The tail of our spraying quadcopter hangs on two side members; yours is the right one. Datum: x forward from the rotors' centre, z up from the ground, "out" from the centre plane.

- Frame posts: faces 112 out; M4 at x 0 and -44, z 240 and 256.
- Rear leg, on the outside: M4 at x -208, z 226 and 276, with no access for a nut.
- Battery rail inside, leg tab outside: M4 at x -165, z 251, 273, 295.
- Tank rail, inside: M4 at x -56 and -84, z 232 and 262.
- Tail plane x -260, 24 out: housing screws from astern at z 204 and 252; connector screw at z 286.
- Cable ties: (-200, 198), (-95, 198), (-16, 230).

Stay behind x 12, below z 284 ahead of x -103, and over 106.5 out beside the battery's rim. Landing puts 300 N on the foot, 244 out at x -320, and 350 N on the rails. Wet, muddy; 4,000 a year.

One bent sheet can reach from the posts round to the tail, so I laser-cut it from 5052-H32 and fold it twice, by 58 and 32 degrees. The inside radius is 4 mm, equal to the thickness, which this alloy takes.

The leg's load sets the thickness. 300 N acting 134 mm outside the sheet twists it with 40 N m. Behind the posts it is at least 93 mm high, or 84 less its holes. If the frame had to take the twist alone, 4 mm would see 3 × 40,200 / (84 × 16) = 90 MPa in shear. 3 mm would see 160, beyond the alloy's shear yield of about 110. The inner face then lies 108 mm out, 1.5 mm clear of the battery's rim.

Leg and tail-housing screws can't be held from behind, so those four holes are 5.4 mm, for self-clinching M4 nuts. The other screws pass through 4.5 mm holes. A pair of holes at each tie point lets a cable tie loop through. The sheet is tumbled and painted.

CAD program (build123d, mm):

```python
"""Right side frame."""

import functools
import math
from build123d import *

WALL = 2  # moulded covers
DRAFT = 1
COVE = WALL / 2  # radius of a moulding's inside corners
CLEAR = {2: 2.4, 2.5: 2.9, 3: 3.4, 4: 4.5, 5: 5.5, 6: 6.2}  # clearance hole for each screw
CLINCH_HOLE = 5.4  # for M4 self-clinching nuts
ARM_Z = 248
PLATE, GAP = 3, 52
CEILING = ARM_Z + GAP / 2
OVER = CEILING + PLATE
SIDE_IN, SIDE_T = 108, 4
SIDE_OUT = SIDE_IN + SIDE_T
POST_X = (-44, 0)
POST_SCREW = 8
SIDE_BEND_X, TAIL_X, SIDE_BEND, SIDE_RADIUS, SIDE_END = -226, -260, 58, 4, 14
SIDE_TOP = [(8, OVER), (-102, OVER), (-132, 312), (-205, 312)]
SIDE_BOTTOM = [(-205, 184), (-84, 184), (-36, 166), (8, 206)]
TAIL_Z = (184, 298)
TAIL_LAMP_Z = 228
TAIL_SCREW = 24
TAIL_SCREWS = [(y, TAIL_LAMP_Z + z) for z in (-TAIL_SCREW, TAIL_SCREW) for y in (-TAIL_SCREW, TAIL_SCREW)]
SOCKET_SCREWS = [(y, 286) for y in (-TAIL_SCREW, TAIL_SCREW)]
LEAD_Z = 198
LEAD_TIES = [(-200, LEAD_Z, 0), (-95, LEAD_Z, 0), (-16, 230, 25)]  # x, z and slope of the battery leads inside the side frames
RAIL_LENGTH = 72
NUT_PITCH = 22
REAR_LEG_WELLS = [(-208, 226), (-208, 276)]
TANK_BOTTOM = 284
TANK_RAIL_X = -70
TANK_RAIL_SCREWS = [(x, z) for x in (-14, 14) for z in (-22, -52)]
BATTERY_X = -165
BATTERY_RAIL_TOP = 309
ADD, CUT, KEEP = Mode.ADD, Mode.SUBTRACT, Mode.INTERSECT
SIDE_VIEW = Plane.XZ  # x and z as drawn; it extrudes toward -y


def tan(angle):
    return math.tan(math.radians(angle))


def polar(r, angles):
    return [(r * math.cos(math.radians(a)), r * math.sin(math.radians(a))) for a in angles]


def both_sides(half):
    return [*half, *((x, -y) for x, y in reversed(half))]


def level(z):
    return Plane.XY.offset(z)


def outline(points, plane=Plane.XY, r=0, inset=0):
    """A closed polygon with rounded corners."""
    area = sum(a[0] * b[1] - b[0] * a[1] for a, b in zip(points, [*points[1:], points[0]]))
    with BuildSketch(plane) as sketch:
        Polygon(*(points if area > 0 else points[::-1]), align=None)
        if inset:
            offset(amount=-inset, kind=Kind.INTERSECTION)
        if r:
            fillet(sketch.vertices(), r)
    return sketch.sketch


def prism(points, z0, z1, r=0, draft=0, inset=0, mode=ADD, plane=Plane.XY):
    """An outline extruded from z0 to z1; with draft it narrows on the way."""
    start = outline(points, plane.offset(z0), r, inset)
    if not draft:
        return extrude(start, z1 - z0, dir=plane.z_dir, mode=mode)
    lean = abs(z1 - z0) * tan(draft)
    return loft([start, outline(points, plane.offset(z1), r and max(r - lean, 0.5), inset + lean)], ruled=True, mode=mode)


def turned(profile, spots=((0, 0),), mode=ADD, plane=Plane.XY, coves=()):
    """A profile of (radius, height) revolved at each spot; its corners under coves are rounded."""
    section = outline(profile, SIDE_VIEW)
    for r, z in coves:
        section = section.face().fillet_2d(COVE, section.vertices().sort_by_distance((r, 0, z))[:1])
    solid = revolve(section, Axis.Z, mode=Mode.PRIVATE)
    with Locations(*(plane.location * Pos(spot) for spot in spots)):
        add(solid, mode=mode)


def bosses(spots, d, z0, z1, draft=DRAFT, **how):
    """Round bosses, d across at z0."""
    turned([(0, z0), (d / 2, z0), (d / 2 - abs(z1 - z0) * tan(draft), z1), (0, z1)], spots, **how)


def holes(spots, d, z0, z1, draft=0, plane=Plane.XY):
    bosses(spots, d, z0, z1, draft, mode=CUT, plane=plane)


def nut_row(x, y, along_x=True):
    return [(x + k * NUT_PITCH * along_x, y + k * NUT_PITCH * (not along_x)) for k in (-1, 0, 1)]


def rail_screws():
    return nut_row(BATTERY_X, BATTERY_RAIL_TOP - RAIL_LENGTH / 2, along_x=False)


def shifted(spots, at, angle=0):
    (c, s), = polar(1, [angle])
    return [(at[0] + x * c - y * s, at[1] + x * s + y * c) for x, y in spots]


def side_view():
    """The outline of a whole side frame, seen from the side."""
    return [*SIDE_TOP, (SIDE_BEND_X + 12, TAIL_Z[1]), (TAIL_X - 1, TAIL_Z[1]), (TAIL_X - 1, TAIL_Z[0]), *SIDE_BOTTOM[1:]]


def side_screws():
    posts = [(x, ARM_Z + z) for x in POST_X for z in (-POST_SCREW, POST_SCREW)]
    return posts, rail_screws(), shifted(TANK_RAIL_SCREWS, (TANK_RAIL_X, TANK_BOTTOM))


TIE_HOLES = [spot for x, z, slope in LEAD_TIES for spot in shifted(both_sides([(0, 6)]), (x, z), slope)]


@functools.cache
def make_left_side_frame():
    corner = SIDE_OUT - (SIDE_BEND_X - TAIL_X) * tan(SIDE_BEND)
    with BuildPart() as side:
        with BuildSketch(level(150)):
            with BuildLine():
                FilletPolyline((SIDE_TOP[0][0], SIDE_OUT), (SIDE_BEND_X, SIDE_OUT), (TAIL_X, corner), (TAIL_X, SIDE_END), radius=SIDE_RADIUS + SIDE_T)
                inner = [(SIDE_TOP[0][0], SIDE_IN), (SIDE_BEND_X + SIDE_T * tan(SIDE_BEND / 2), SIDE_IN),
                         (TAIL_X + SIDE_T, corner - SIDE_T * tan(45 - SIDE_BEND / 2)), (TAIL_X + SIDE_T, SIDE_END)]
                FilletPolyline(*inner, radius=SIDE_RADIUS)
                Line((SIDE_TOP[0][0], SIDE_OUT), inner[0])
                Line((TAIL_X, SIDE_END), inner[-1])
            make_face()
        extrude(amount=170)
        prism(side_view(), 0, -120, plane=SIDE_VIEW, mode=KEEP)
        holes([*sum(side_screws(), []), *TIE_HOLES], CLEAR[4], -SIDE_IN, -SIDE_OUT, plane=SIDE_VIEW)
        holes(REAR_LEG_WELLS, CLINCH_HOLE, -SIDE_IN, -SIDE_OUT, plane=SIDE_VIEW)
        holes(SOCKET_SCREWS, CLEAR[4], TAIL_X, TAIL_X + SIDE_T, plane=Plane.YZ)
        holes(TAIL_SCREWS, CLINCH_HOLE, TAIL_X, TAIL_X + SIDE_T, plane=Plane.YZ)
    return side.part


shape = make_left_side_frame()

with BuildPart() as piece:
    add(shape)
    mirror(about=Plane.XZ, mode=Mode.REPLACE)

result = piece.part
```
